We need the lid of a crawler's dry hull, 100 a year. It sees 0.13 MPa from outside, in sewage. Coordinates are x across, y forward.

- Hull rim: x ±84, y -161 to 166, front corners cut from (±84, 119) to (±37, 166). Its opening runs from y -148 to 148, 128 wide, 142 aft of y -117, front corners cut from (±64, 114) to (±30, 148), with an O-ring 3.6 outside it. M3 threads: (±79.5, 87, 27, -33 and -109), (±22, -157), (±42, 155).
- Battery, 113 x 73, lifts out at (0, -56) with its plate, 106 x 87 with 5 mm corners. Its cover, 153 x 111, has M4 thumb screws at (±72, -99 and -13) and 3 mm pins at (±72, -56).
- Camera dome at (0, 87): 98 across, flange 110. Its 152 bezel has eight M3 threads on a 122 circle and a flat rim outside 133.
- Lifting bow: M4 threads at (±78, 14), 450 N up.
- Socket at (-59, -135): body 18, M3 screws 26 square.
- Switch at (42, -134): body 30 x 18, M3 screws 47 x 24.

One flat plate has to seal four openings and carry the lift, so I mill it from 8 mm 6061 in two set-ups and anodise it.

The hatch is 120 x 88 mm, which passes the battery and its plate. O-ring grooves 2.7 wide and 1.5 deep run round the hatch and under the bezel's rim, on a 138 mm circle. The cover's screw and pin holes at x = ±72 go right through, so they lie outside both the hatch seal and the hull's. Threads for socket and switch are blind for the same reason.

Bow and bezel are screwed from below with countersunk heads. The rim screws' heads sit in 3.2 mm notches that open to the edge, so dirt washes out.

Pockets 4.5 mm deep in the underside save weight. They leave 3.5 mm, and 2 mm where the bezel's groove crosses one. Even if a whole 39 mm pocket were only 2 mm thick, the pressure would give 0.5 x 0.13 x (39/2)² = 25 MPa.

CAD program (CadQuery, mm):

```python
"""Deck. z = 0 is its top."""

from math import cos, radians, sin
import cadquery as cq

PITCH = {2: 0.4, 2.5: 0.45, 3: 0.5, 4: 0.7, 5: 0.8, 6: 1, 8: 1, 10: 1, 12: 1, 16: 1}  # fine pitch from M8
CLEAR = {2: 2.4, 2.5: 2.9, 3: 3.4, 4: 4.5, 5: 5.5}
FLAT_HEAD = {2: (4.48, 1.3), 2.5: (5.6, 1.5), 3: (6.72, 2), 4: (8.96, 2.5), 5: (11.2, 3)}  # ISO 10642
GROOVE_W = 2.7
GROOVE_H = 1.5
HULL_X, STERN, STEM, NOSE_X = 84, -161, 166, 37
DECK_T = 8
ROOM_X = 64
ROOM_Y = 148
DECK_SCREWS = [(s * x, y) for s in (-1, 1) for x, y in ((79.5, 87), (79.5, 27), (79.5, -33), (79.5, -109), (22, -157), (42, 155))]
NOTCH_W, NOTCH_H = 6.6, 3.2
BOW_Y = 14
BOW_FOOT = 12
DOME_Y = 87
DOME_R = 49
BEZEL_PCD = 122
BEZEL_SEAL_D = 138
DECK_POCKET = 4.5
COVER_Y = -56
THUMBS, COVER_PINS = [(s * 72, t * 43) for s in (-1, 1) for t in (-1, 1)], [(-72, 0), (72, 0)]
HATCH_W, HATCH_L = 120, 88
SOCKET_AT = (-59, -135)
SOCKET_HOLES = 26
SWITCH_AT = (42, -134)
FRAME_HOLES = (47, 24)


def under(x, y, z):
    """A workplane that looks down."""
    return cq.Workplane(cq.Plane(origin=(x, y, z), xDir=(1, 0, 0), normal=(0, 0, -1)))


def corners_of(w, h, x=0.0, y=0.0):
    return [(x + s * w / 2, y + t * h / 2) for s in (-1, 1) for t in (-1, 1)]


def tapped(body, points, size, depth):
    """A blind thread, with two pitches of tap drill and the drill's point under it."""
    core, end = (size - PITCH[size]) / 2, depth + 2 * PITCH[size]
    tool = (
        cq.Workplane("XZ")
        .polyline([(0, 1), (size / 2, 1), (size / 2, -depth), (core, -depth), (core, -end), (0, -end - 0.6 * core)])
        .close()
        .revolve(360, (0, 0, 0), (0, 1, 0))
    )
    for x, y in points:
        body = body.cut(tool.translate((x, y, 0)))
    return body


def hatch(by, depth):
    """The hatch's outline, moved outward and sunk from the top."""
    return (
        cq.Workplane("XY")
        .center(0, COVER_Y)
        .rect(HATCH_W + 2 * by, HATCH_L + 2 * by)
        .extrude(-depth)
        .edges("|Z")
        .fillet(8 + by)
    )


SHOULDER_Y = STEM + NOSE_X - HULL_X

deck = (
    cq.Workplane("XY")
    .polyline([
        (HULL_X, STERN), (HULL_X, SHOULDER_Y), (NOSE_X, STEM),
        (-NOSE_X, STEM), (-HULL_X, SHOULDER_Y), (-HULL_X, STERN),
    ])
    .close()
    .extrude(-DECK_T)
)
deck = deck.edges("|Z").filter(lambda e: abs(e.Center().y - SHOULDER_Y) < 0.1).fillet(10)
deck = deck.edges("|Z").edges("<Y").fillet(12)
deck = deck.edges("|Z").edges(">Y").fillet(3)

deck = deck.cut(hatch(0, DECK_T))
deck = deck.pushPoints([(0, DOME_Y)]).circle(DOME_R).cutBlind(-DECK_T)
deck = deck.pushPoints([SOCKET_AT]).circle(9.25).cutBlind(-DECK_T)
switch = cq.Workplane("XY").center(*SWITCH_AT).rect(31, 19).extrude(-DECK_T).edges("|Z").fillet(3.3)
deck = deck.cut(switch)

# the screws' heads lie in notches that open to the edge
for x, y in DECK_SCREWS:
    out = 0 if abs(x) > ROOM_X else 90 if y < 0 else 45
    angle = -out if y < 0 and out else (out if x > 0 else 180 - out)
    middle = (x + 5 * cos(radians(angle)), y + 5 * sin(radians(angle)))
    notch = cq.Workplane("XY").pushPoints([middle]).slot2D(10 + NOTCH_W, NOTCH_W, angle).extrude(-NOTCH_H)
    deck = deck.cut(notch)

fore_y0, fore_y1 = COVER_Y + HATCH_L / 2 + 7, DOME_Y - 10
aft_y0, aft_y1 = 2 - ROOM_Y, COVER_Y - HATCH_L / 2 - 7
pockets = (
    cq.Sketch()
    .push([(0, (fore_y0 + fore_y1) / 2)])
    .rect(2 * ROOM_X, fore_y1 - fore_y0)
    .reset()
    .push([(0, DOME_Y)])
    .circle(BEZEL_PCD / 2 + 5, mode="s")
    .reset()
    .push([((13 - 40) / 2, (aft_y0 + aft_y1) / 2)])
    .rect(13 + 40, aft_y1 - aft_y0)
    .reset()
    .vertices()
    .fillet(3.3)
    .reset()
)
deck = deck.cut(cq.Workplane("XY", origin=(0, 0, -DECK_T)).placeSketch(pockets).extrude(DECK_POCKET))

# the O-rings' grooves
deck = deck.cut(hatch(4 + GROOVE_W / 2, GROOVE_H).cut(hatch(4 - GROOVE_W / 2, GROOVE_H)))
deck = deck.cut(
    cq.Workplane("XY")
    .center(0, DOME_Y)
    .circle(BEZEL_SEAL_D / 2 + GROOVE_W / 2)
    .circle(BEZEL_SEAL_D / 2 - GROOVE_W / 2)
    .extrude(-GROOVE_H)
)

deck = deck.pushPoints(DECK_SCREWS).hole(CLEAR[3])
deck = deck.pushPoints([(x, COVER_Y + y) for x, y in THUMBS]).hole(4)
deck = deck.pushPoints([(x, COVER_Y + y) for x, y in COVER_PINS]).hole(CLEAR[3])
deck = tapped(deck, corners_of(SOCKET_HOLES, SOCKET_HOLES, *SOCKET_AT) + corners_of(*FRAME_HOLES, *SWITCH_AT), 3, 5.3)
deck = (
    deck.copyWorkplane(under(0, DOME_Y, -DECK_T))
    .polarArray(BEZEL_PCD / 2, 22.5, 360, 8)
    .cskHole(CLEAR[3], FLAT_HEAD[3][0], 90)
)
deck = (
    deck.copyWorkplane(under(0, BOW_Y, -DECK_T))
    .pushPoints([(s * (HULL_X - BOW_FOOT / 2), 0) for s in (-1, 1)])
    .cskHole(CLEAR[4], FLAT_HEAD[4][0], 90)
)

result = deck
```
